- Carries the encoder's spindle and sensors on a motor's rear.
- Datum: joint face to the motor (z = 0, plus to the rear) and the axis; angles from +X.
- Motor side: bore 62 H7, 5.9 deep; M4 threads on a 92 mm circle at 38° and every 90°; a 3.2 mm clocking hole, 3.5 deep, on that circle at 46°.
- A 42 mm coupling turns inside, up to z = 0.3; its 13 mm neck reaches z = 2.3.
- Spindle bearings: two, 10 x 19 x 5, filling z = 2.3 to 13.5 with 1.2 between them.
- Detector board: underside at z = 13.5, M2 screws at (±13, -26). It must lie true to the bearings' rear face, and reads a 46 mm code disc on the spindle across a gap of 0.4 mm.
- Dust ring: 49 mm bore, foot at z = 10, open toward -Y for the detector board and its pads (33 mm wide, up to z = 15.5), M2.5 screws on a 59 mm circle at 45°.
- Cap: 76 mm mouth, face at z = 7 with an O-ring of 76 x 1.5, M3 screws on the 92 mm circle at 54°.
- IP67; about 100 °C. 12,000 a year.

The base is die cast in A380 and turned on both sides, since the spindle has to run true to the motor.

A 61.96 mm spigot centres it in the motor's bore, with a groove for an O-ring. Inside the spigot a 54 mm room leaves 6 mm round the coupling. A central boss holds both bearings, whose outer rings are glued into one 19.02 mm bore, turned true to the spigot, with a 3.5 mm wall round it.

The boss and the two pads for the detector board end at z = 13.5 and are faced in one cut. That alone doesn't hold the reading gap: the bearings stand on the shoulder at z = 2.3, and each may be 0.12 mm narrower than 5 mm, which brings the disc up to 0.24 mm nearer to the board. So the rear bearing must be set flush with the boss when the rings are glued, even if the front one then stands off the shoulder. A step of 48.8 mm, 1 mm high, centres the dust ring.

A 3 mm dowel hole is reamed at 46°, so the encoder goes back within about a quarter of a degree of its old angle. A ring-shaped hollow round the spigot, 4 mm deep, thins the casting.

The part in CadQuery (millimetres):

```python
"""Encoder base."""

from math import cos, radians, sin, tan
import cadquery as cq

PITCH = {2: 0.4, 2.5: 0.45, 3: 0.5, 4: 0.7, 5: 0.8, 8: 1.25}
TAP_DRILL = {2: 1.6, 2.5: 2.05, 3: 2.5, 4: 3.3, 5: 4.2, 8: 6.8}
CLEAR = {2.5: 2.9, 3: 3.4, 4: 4.5, 5: 5.5, 8: 9}
DRILL_POINT = 140
STOCK = 0.6  # on the faces of a die casting that are machined
SPIGOT_L, SPIGOT_PLAY = 5, 0.04
GROOVE_W = 2.15
GROOVE_DEPTH = 1.15
GROOVE_LAND = 1.4
LEAD_IN = 0.5
ENCODER_AT = 124
REAR_BEARING, REAR_BEARING_AT = (30, 62, 16), 94  # 6206
SMALL_BEARING = (10, 19, 5)  # 6800
SPACER_L = 1.2
ENCODER_SEAT_D = 62
HUB_T = 4.5
HUB_NECK_L = 2
HUB_L = HUB_T + HUB_NECK_L
HUB_AT = REAR_BEARING_AT + REAR_BEARING[2]
SLIDER_WEB = 1.6
SLIDER_FLOAT = 0.85
OCTAGON = 85
OCTAGON_SIDE = 56
BASE_T = 7
ENCODER_PCD, BASE_SCREW_ANGLE, CAP_SCREW_ANGLE = 92, 38, 54
BASE_NICK_L, BASE_NICK_T, BASE_NICK_DEPTH = 38, 4.5, 0.6
DOWEL_ANGLE = 46
DOWEL_SEAT = 2.98
DECK_Z, DECK_D, STEP_D, STEP_H, BASE_ROOM_D, BASE_ROOM_Z = 10, 75.8, 48.8, 1, 54, 5
SPINDLE_BOSS_D, SPINDLE_BOSS_Z, SPINDLE_LIP_D = 26, 1, 16.5
SPINDLE_Z = HUB_AT + 2 * HUB_L + SLIDER_WEB + 2 * SLIDER_FLOAT - ENCODER_AT
BOSS_Z = SPINDLE_Z + 2 * SMALL_BEARING[2] + SPACER_L
DETECTOR_SCREWS, DETECTOR_PAD_L, DETECTOR_PAD_W = [(-13, -26), (13, -26)], 8, 5.5  # outside the disc, so that the board can be set and changed
HOLDER_PCD = 59


def polar(r, angle):
    return r * cos(radians(angle)), r * sin(radians(angle))


def square_of(d, angle):
    """Four places on a circle."""
    return [polar(d / 2, angle + 90 * k) for k in range(4)]


def lean(height, angle):
    return height * tan(radians(angle))


def turned(*points):
    """A revolve about Z, from (diameter, z) points."""
    return cq.Workplane("XZ").polyline([(d / 2, z) for d, z in points]).close().revolve(360, (0, 0, 0), (0, 1, 0))


def spigot(d, seat, way):
    """(diameter, z) points of a spigot with its O-ring groove, from its root to its end."""
    root, near, far = d - 2 * GROOVE_DEPTH, seat + way * GROOVE_LAND, seat + way * (GROOVE_LAND + GROOVE_W)
    end = seat + way * SPIGOT_L
    return [(d, seat), (d, near), (root, near), (root, far), (d, far), (d, end - way * LEAD_IN), (d - 2 * LEAD_IN, end)]


def drill_depth(size, thread):
    """To the end of the full diameter, under a thread of that depth."""
    return thread + 2 * PITCH[size]


def point_length(d):
    return lean(d / 2, 90 - DRILL_POINT / 2)


def tapped_hole(size, thread):
    """A blind tapped hole that runs down from z = 0."""
    core, depth = TAP_DRILL[size], drill_depth(size, thread)
    return turned((0, 0), (size, 0), (size, -thread), (core, -thread), (core, -depth), (0, -depth - point_length(core)))


DOWEL = polar(ENCODER_PCD / 2, DOWEL_ANGLE)


def octagon():
    return (
        cq.Sketch()
        .rect(OCTAGON, OCTAGON)
        .vertices()
        .chamfer((OCTAGON - OCTAGON_SIDE) / 2)
        .reset()
        .vertices()
        .fillet(2)
        .reset()
    )


def base_casting():
    """The encoder base as it leaves the die."""
    front, parting, top = -SPIGOT_L - STOCK, BASE_T + STOCK, BOSS_Z + STOCK
    base = cq.Workplane("XY", origin=(0, 0, parting)).placeSketch(octagon()).extrude(-parting - STOCK, taper=1.8)
    nick = (
        cq.Workplane("XY", origin=(-OCTAGON / 2 - 2 + BASE_NICK_DEPTH + 0.2, 0, -STOCK))
        .placeSketch(cq.Sketch().rect(4, BASE_NICK_L + 2).vertices().fillet(1).reset())
        .extrude(BASE_NICK_T + STOCK, taper=2.5)
    )
    base = base.cut(nick)
    # Pilot, deck, bearing boss and the detector board's pads
    base = base.union(turned(
        (0, front), (ENCODER_SEAT_D + 1, front), (ENCODER_SEAT_D + 1.5, 0), (DECK_D + 1.5, BASE_T), (DECK_D + 1, DECK_Z),
        (STEP_D, DECK_Z), (STEP_D - 0.6, DECK_Z + STEP_H), (SPINDLE_BOSS_D + 0.6, DECK_Z + STEP_H), (SPINDLE_BOSS_D, top), (0, top),
    ))
    pads = (
        cq.Workplane("XY", origin=(0, 0, DECK_Z))
        .pushPoints([(x, y + DETECTOR_PAD_L / 2) for x, y in DETECTOR_SCREWS])
        .slot2D(DETECTOR_PAD_L + DETECTOR_PAD_W, DETECTOR_PAD_W, 90)
        .extrude(top - DECK_Z, taper=5)
    )
    base = base.union(pads)
    base = base.cut(turned(
        (0, front), (BASE_ROOM_D + 0.6, front), (BASE_ROOM_D - 0.6, BASE_ROOM_Z - 1), (BASE_ROOM_D - 2.6, BASE_ROOM_Z),
        (SPINDLE_BOSS_D + 2.8, BASE_ROOM_Z), (SPINDLE_BOSS_D + 0.8, BASE_ROOM_Z - 1), (SPINDLE_BOSS_D, SPINDLE_BOSS_Z),
        (SPINDLE_LIP_D, SPINDLE_BOSS_Z), (SPINDLE_LIP_D - 0.4, SPINDLE_Z + STOCK), (SMALL_BEARING[1] - 2, SPINDLE_Z + STOCK),
        (SMALL_BEARING[1] - 0.7, top), (0, top),
    ))
    # A cored ring round the pilot
    inner, outer = ENCODER_SEAT_D + 3, OCTAGON - 6
    return base.cut(turned(
        (inner, -STOCK), (outer, -STOCK), (outer - 0.6, BASE_ROOM_Z - 2), (outer - 2.6, BASE_ROOM_Z - 1),
        (inner + 2.6, BASE_ROOM_Z - 1), (inner + 0.6, BASE_ROOM_Z - 2),
    ))


BASE_SPIGOT = spigot(ENCODER_SEAT_D - SPIGOT_PLAY, 0, -1)
BASE_DECK = [(DECK_D - 2 * LEAD_IN, DECK_Z), (DECK_D, DECK_Z - LEAD_IN), (DECK_D, BASE_T), (ENCODER_PCD + 14, BASE_T)]
BASE_BEARING_SEAT = [(SMALL_BEARING[1] + 2 * LEAD_IN, BOSS_Z), (SMALL_BEARING[1] + 0.02, BOSS_Z - LEAD_IN), (SMALL_BEARING[1] + 0.02, SPINDLE_Z), (SPINDLE_LIP_D - 1, SPINDLE_Z)]
HOLDER_THREAD, DETECTOR_THREAD = 6, 5


def make_encoder_base():
    out, front = ENCODER_PCD + 14, -SPIGOT_L - 2
    base = (
        base_casting()
        .cut(turned((out, 0), *BASE_SPIGOT, (0, -SPIGOT_L), (0, front), (out, front)))
        .cut(turned(*BASE_DECK, (out, BOSS_Z + 2), (0, BOSS_Z + 2), (0, BOSS_Z), (DECK_D - 2 * LEAD_IN, BOSS_Z)))
        .cut(turned((0, BOSS_Z), *BASE_BEARING_SEAT, (0, SPINDLE_Z)))
    )
    base = (
        base.copyWorkplane(cq.Workplane("XY", origin=(0, 0, BOSS_Z)))
        .pushPoints(square_of(ENCODER_PCD, BASE_SCREW_ANGLE))
        .hole(CLEAR[4])
        .pushPoints(square_of(ENCODER_PCD, CAP_SCREW_ANGLE))
        .hole(3)
        .pushPoints([DOWEL])
        .hole(DOWEL_SEAT)
    )
    for x, y in square_of(HOLDER_PCD, 45):
        base = base.cut(tapped_hole(2.5, HOLDER_THREAD).translate((x, y, DECK_Z)))
    for x, y in DETECTOR_SCREWS:
        base = base.cut(tapped_hole(2, DETECTOR_THREAD).translate((x, y, BOSS_Z)))
    return base


result = make_encoder_base()
```
